Holds a sensor board over a turning magnet and closes a joint housing 32 mm in diameter. Heights count from the housing's rim, on the joint's axis. The magnet's top stands at 1.5 mm, and the board's face must stay 3 mm above it. The board is 21 mm round and 1 mm thick, with 2.2 mm thread-forming screws at x = ±6, y = -5 mm and a socket on its back, 13 mm wide, whose ribbon leaves toward +y. The rim has M2 threads at x = ±13 mm, 4.4 mm deep, round a 20 mm recess. An arc sweeps past outside, so all must stay within a sphere of 90 mm radius, centred 74 mm below the rim. Indoors, dry; twenty a year.

Magnet and gap fix the board: its face is at 4.5 mm and its back at 5.5 mm. There the cap's bore steps from 21.6 to 20 mm, and the board lies against that ledge and two 4.6 mm posts. The posts grow from the roof and have 1.7 mm pilot holes.

The top is at 11 mm, with a 1.4 mm roof, which leaves 4.1 mm behind the board for the socket. At the chamfered edge that is 86.4 mm from the sphere's centre, so the arc clears it by 3.6 mm. The M2 screws are 12 mm long and sunk to 8.8 mm, so their heads stay below the top and 3.2 mm of thread engages.

A window 14 mm wide lets the plug out at the side. ABS doesn't disturb the magnet's field. I print the cap on its roof in 0.1 mm layers, because the ledge's height sets the sensor's gap.

The part in FreeCAD (millimetres):

```python
"""Encoder cap. The housing's rim is at z = 10: take 10 off a z here to get a height above the rim."""

import FreeCAD as App
import Part
from FreeCAD import Vector

LEAD_IN = 0.3
CLEAR = {2: 2.2, 2.2: 2.4, 2.5: 2.6, 2.9: 3.2, 3: 3.4, 4: 4.5, 5: 5.2}
SINK = {2: 4.2, 2.2: 4.6, 2.9: 6, 3: 6, 4: 7.6}  # counterbores
PILOT = {2.2: 1.7, 2.9: 2.3}  # thread-forming screws in ABS
POST_D = 4.6
CUP_D = 32
CUP_H = 10
CUP_RECESS_D = 20
CUP_SCREW_R = 13
TALL_CAP_TOP = 21
CAP_ROOF = 1.4
CAP_BORE = 21.6
CAP_WINDOW_W = 14
TALL_CAP_SEAT = 18.8
CAP_BOARD_Z = 15.5
SENSOR_T = 1
SENSOR_HOLES = ((-6, -5), (6, -5))


def disc(d, z0, z1, at=(0, 0)):
    return Part.makeCylinder(d / 2, abs(z1 - z0), Vector(*at, min(z0, z1)))


def block(xs, ys, zs):
    return Part.makeBox(*(abs(b - a) for a, b in (xs, ys, zs)), Vector(min(xs), min(ys), min(zs)))


def about(width, middle=0):
    return middle - width / 2, middle + width / 2


def counterbored(d, depth, above=15):
    """A screw's clearance hole, down from the face that its head bears on."""
    return disc(CLEAR[d], 0, -depth).fuse(disc(SINK[d], 0, above))


def rim(part, d, z):
    """The circular edges of that diameter at that height."""
    return [e for e in part.Edges if isinstance(e.Curve, Part.Circle)
            and abs(2 * e.Curve.Radius - d) < 1e-3 and abs(e.CenterOfMass.z - z) < 1e-3]


def cap_shell(top, seat):
    cap = disc(CUP_D, CUP_H, top)
    cap = cap.makeChamfer(2 * LEAD_IN, rim(cap, CUP_D, top))
    cap = cap.cut(disc(CUP_RECESS_D, CUP_H, top - CAP_ROOF))
    for x in (-CUP_SCREW_R, CUP_SCREW_R):
        cap = cap.cut(counterbored(2, seat).translated(Vector(x, 0, seat)))
    return cap


def make_encoder_cap():
    cap = cap_shell(TALL_CAP_TOP, TALL_CAP_SEAT)
    cap = cap.cut(disc(CAP_BORE, CUP_H, CAP_BOARD_Z))
    cap = cap.cut(block(about(CAP_WINDOW_W), (0, CUP_D), (CAP_BOARD_Z - 2 * SENSOR_T, TALL_CAP_TOP - CAP_ROOF)))
    cap = cap.removeSplitter()
    for at in SENSOR_HOLES:
        cap = cap.fuse(disc(POST_D, CAP_BOARD_Z, TALL_CAP_TOP, at))
    cap = cap.removeSplitter()
    for at in SENSOR_HOLES:
        cap = cap.cut(disc(PILOT[2.2], CUP_H, TALL_CAP_TOP + 1, at))
    return cap


result = make_encoder_cap()
Part.show(result)
```
